This is the top plate of a robot's hull, 60 a year. It seals the hull and carries two arms outdoors. Datum: hull centre, x forward.
- Hull, 680 x 370: M4 at x −300 to 300 every 75, y ±165; at x ±329, y 0 and ±70; at (−321, ±166.5).
- Arm rails: M6 at x −295, −140, 10, 110, 240, 295, y ±130. Each arm tilts its rail with up to 260 N m.
- Hatch frame, 12 wide, outside x −272 to −10, y ±107: M5 at x −225, −140, −50, y ±101; at x −266, −16, y ±85.
- Breakers hang at x −80: M4 at (−74.5, ±50). Wires rise ahead of them.
- The battery pack, x −258.5 to −91.5, y ±92, drops through and mustn't slide forward. Its poles project at y ±70.
- Fittings on y 0: M16 at 128, 224; M20 at 176; M12 at 262; M8 screw at 305. Clips: M4 at (92, ±74).

One flat plate of 6061-T6, laser-cut and then tapped, holds every position in a single cut. It is 680 x 366 mm, so its long edges stay 2 mm inside the hull's sides.

The thickness is 4 mm. If only the end screws of a rail took the 260 N m, one would pull with 260 / 0.59 = 440 N, 35 mm inside the hull's screws. Spread over 60 mm of plate, that is 96 MPa. The same 4 mm gives the M16 and M20 fittings more than two turns of thread.

Inside the hatch frame there are two openings, for the pack and for the wires, with an 11 mm bridge between them that carries the breakers. From the bridge a tongue 60 mm wide reaches back to x −90.5. It stops the pack after 1 mm and passes between the poles. Grey paint covers the plate.

The model, in CadQuery:

```python
"""Deck."""

import cadquery as cq


def grid(xs, ys):
    return [(x, y) for x in xs for y in ys]


def pair(half, middle=0):
    return middle + half, middle - half


CLEAR = {3: 3.4, 4: 4.5, 5: 5.5, 6: 6.6, 8: 9}
HULL_HALF = 340
HULL_SIDE = 185
SHEET = 4
END_X, END_T = 324, 10
END_MID = END_X + END_T / 2
END_TOP_YS = (-70, 0, 70)
FLANGE_SCREWS = grid(range(-300, 301, 75), pair(165))
DECK_SCREWS = FLANGE_SCREWS + grid(pair(END_MID), END_TOP_YS)
CORNERS = grid([-321], pair(166.5))
RAIL_Y = 130
RAIL_SCREW_XS = (-295, -140, 10, 110, 240, 295)  # their heads lie under the deck; the gap from 110 to 240 leaves room for a chain guide in the hull
STOP_X = 176  # on the deck between the arms, struck from above
PARKING_X = 224  # an M16 socket without contacts, in which a plug is parked
BAY_REAR = -272
BAY_FRONT = -10
BAY_SIDE = 107
COAMING = 12
BAY_INSIDE = BAY_SIDE - COAMING
COAMING_Y = BAY_SIDE - COAMING / 2
COAMING_XS = (BAY_REAR + COAMING / 2, BAY_FRONT - COAMING / 2)
SIDE_BAR_SCREW_XS, END_BAR_SCREW_YS = (-225, -140, -50), pair(85)
HATCH_FRONT = -68
WELL_FRONT = HATCH_FRONT - COAMING
SOCKET_X = 128
POST_X = 305
POST_GLAND_X = 262
BATTERY = (167, 181, 76)
BATTERY_X = -175
BRIDGE, BRIDGE_NOSE, BREAKER_SCREWS = 11, 30, pair(50)  # the strip of deck ahead of the battery pack
DECK_CLIP_X = 92
DECK_CLIP_Y = 74


def pierce(d, points):
    return cq.Workplane("XY").pushPoints(points).circle(d / 2).extrude(SHEET)


def patch(x0, x1, y0, y1, radius):
    return (
        cq.Workplane("XY")
        .center((x0 + x1) / 2, (y0 + y1) / 2)
        .box(abs(x1 - x0), abs(y1 - y0), SHEET, centered=(True, True, False))
        .edges("|Z")
        .fillet(radius)
    )


deck = (
    patch(*pair(HULL_HALF), *pair(HULL_SIDE - 2), 5)
    .cut(patch(BAY_REAR + COAMING, WELL_FRONT, *pair(BAY_INSIDE), 2))
    .cut(patch(WELL_FRONT + BRIDGE, BAY_FRONT - COAMING, *pair(BAY_INSIDE), 2))
    .union(patch(BATTERY_X + BATTERY[0] / 2 + 1, WELL_FRONT + BRIDGE, *pair(BRIDGE_NOSE), 3))  # stops the upper battery
    .cut(pierce(CLEAR[4], DECK_SCREWS + CORNERS + grid([WELL_FRONT + BRIDGE / 2], BREAKER_SCREWS)))
    .cut(pierce(CLEAR[6], grid(RAIL_SCREW_XS, pair(RAIL_Y))))
    .cut(pierce(CLEAR[5], grid(SIDE_BAR_SCREW_XS, pair(COAMING_Y)) + grid(COAMING_XS, END_BAR_SCREW_YS)))
    .cut(pierce(4, grid([DECK_CLIP_X], pair(DECK_CLIP_Y))))
    .cut(pierce(CLEAR[8], [(POST_X, 0)]))
    .cut(pierce(16, [(SOCKET_X, 0), (PARKING_X, 0)]))
    .cut(pierce(20, [(STOP_X, 0)]))
    .cut(pierce(12, [(POST_GLAND_X, 0)]))
)

result = deck
```
